To blow air along a circuit board, a 40 x 40 x 20 mm fan of 27 g must stand upright with its axis 24 mm above the board. Its outlet face has a 37.4 mm bore and four holes of 3.5 mm on a 32 mm square for M3 screws; two more M3 screws with 7 mm washers go through the board 8.8 mm in front of that face, 7.5 mm to each side of the axis, and must be reachable with the fan in place. The rotor turns at 7,000 rpm, transport brings shocks of 10 g, and 500 supports are wanted each year.

The support is an angle, laser-cut from sheet, bent once and powder-coated. The load is small, so vibration decides: 7,000 rpm is 117 Hz. With 1.5 mm steel and a 26 mm wide foot the stiffness is about 210,000 x 7.3 / (24² x 8 + 24³/3) = 166 N/mm. Carrying some 45 g, that gives roughly 300 Hz. Aluminium of the same thickness would come to about 180 Hz, so I take S355.

The foot points away from the fan, which leaves its screws open to a driver. It is 13.3 mm long, enough for the washers. The inner bend radius of 2.3 mm ends 1.5 mm before them. On the outside the bend ends at 3.8 mm, just under the fan's lower edge at 4 mm, so the fan sits flat.

The plate matches the fan's 40 mm square. Its air opening is 35 mm, which leaves 2.5 mm of steel at the sides; opened to the full bore it would leave 1.3 mm, less than the sheet's thickness. All screw holes are 3.4 mm.

The model, in build123d:

```python
"""Fan bracket."""

from build123d import *

M3_CLEAR = 3.4
FAN_H = 24
FAN_S = 40
FAN_P = 32
BRACKET_T, BRACKET_R = 1.5, 2.3
OPENING_D, FOOT_L, FOOT_W, FOOT_X, FOOT_PITCH = 35, 13.3, 26, 8.8, 15

with BuildPart() as bracket:
    with BuildSketch(Plane.XZ) as angle:
        Polygon((0, 0), (FOOT_L, 0), (FOOT_L, BRACKET_T), (BRACKET_T, BRACKET_T), (BRACKET_T, FAN_H), (0, FAN_H), align=None)
        fillet(angle.vertices().sort_by_distance((0, 0, 0))[1], BRACKET_R)
        fillet(angle.vertices().sort_by_distance((0, 0, 0))[0], BRACKET_R + BRACKET_T)
    extrude(amount=FOOT_W / 2, both=True)
    plate = Plane((0, 0, FAN_H), (0, 1, 0), (1, 0, 0))
    with BuildSketch(plate):
        Rectangle(FAN_S, FAN_S)
    extrude(amount=BRACKET_T)
    with BuildSketch(plate):
        Circle(OPENING_D / 2)
        with GridLocations(FAN_P, FAN_P, 2, 2):
            Circle(M3_CLEAR / 2)
    extrude(amount=BRACKET_T, mode=Mode.SUBTRACT)
    with Locations((FOOT_X, -FOOT_PITCH / 2), (FOOT_X, FOOT_PITCH / 2)):
        Hole(M3_CLEAR / 2)

result = bracket.part
```
